The body of a small quadcopter is two horizontal boards with a 40 mm gap between them. This upright wall closes one flank of the gap and gives a small radio unit a surface to be taped to.

Take the wall's centre as datum. The lower board is 1.6 mm thick and the upper 1.5 mm. Both have round-ended slots, 9.8 mm long and 1.8 mm wide, centred 14 mm either side of the datum along the wall. The wall is dropped into the lower slots, and the upper board then closes over it. Nothing may stand proud of either board.

Bolt heads begin 37 mm from the datum in both directions, so stay inside them. The radio weighs up to 8 g, pulls with 0.3 N at full thrust, gives off up to 2 W and is stuck to the inner face on a 24 x 16 mm pad. The pad's long side is level, and its middle lies 8.4 mm above the datum and up to 12 mm along the wall from it. The body's posts carry the flight loads. Dry outdoor use; 6,000 a year.

With the flight loads on the posts, this wall only has to stay put and hold 8 g. Phenolic laminate, 1.5 mm thick, does that, fits the 1.8 mm slots with 0.3 mm of play and insulates the radio. It is routed flat.

The body is 60 x 40 mm, 7 mm short of the bolt heads at each end. Two tabs above and two below, each 8 mm wide and 1.5 mm high, locate it without screws or glue. They end flush with the upper board and just inside the lower one.

A router cannot cut a sharp corner at the foot of a tab, and a radius there would hold the shoulders off the boards. Small round reliefs of 0.9 mm radius beside each tab let the shoulders seat.

Four leaning vents, 3 mm wide and 11 mm high, let air into the body for the warm radio. They lie low in the wall, so that the pad covers no more than their top 1.6 mm. The plate is symmetrical enough to turn round, so one part serves both flanks.

The part in build123d (millimetres):

```python
"""Side plate, drawn lying flat: x runs along the wall, +y is up in the body, and one face lies on z = 0."""

from build123d import *

SIDES = (-1, 1)
PLATE_T = 1.5
BAY_H = 40
CORNER_R = 1                        # inside corners that the router leaves
VENT_W = 3
SIDE_L = 60
SIDE_TAB_X = 14
SIDE_TAB = 8
SIDE_VENT_XS, SIDE_VENT_Z, SIDE_VENT_LEAN = (6.5, 20), (11, 22), 4
RELIEF_R = 0.9


def upright_blank(width, tab_at, tab):
    """A plate as high as the bay, with two tabs above and two below, relieved so that its shoulders seat."""
    with BuildSketch() as blank:
        Rectangle(width, BAY_H)
        fillet(blank.vertices(), CORNER_R)
        with GridLocations(2 * tab_at, 0, 2, 1):
            Rectangle(tab, BAY_H + 2 * PLATE_T)
            with GridLocations(tab + 2 * RELIEF_R, BAY_H, 2, 2):
                Circle(RELIEF_R, mode=Mode.SUBTRACT)
    return blank.sketch


with BuildPart() as plate:
    extrude(upright_blank(SIDE_L, SIDE_TAB_X, SIDE_TAB), PLATE_T)
    with BuildSketch() as vents:
        (low, high), w, lean = SIDE_VENT_Z, VENT_W / 2, SIDE_VENT_LEAN / 2
        with Locations(*[(s * x, -BAY_H / 2) for x in SIDE_VENT_XS for s in SIDES]):
            Polygon((-lean - w, low), (-lean + w, low), (lean + w, high), (lean - w, high), align=None)
        fillet(vents.vertices(), CORNER_R)
    extrude(amount=PLATE_T, mode=Mode.SUBTRACT)

result = plate.part
```
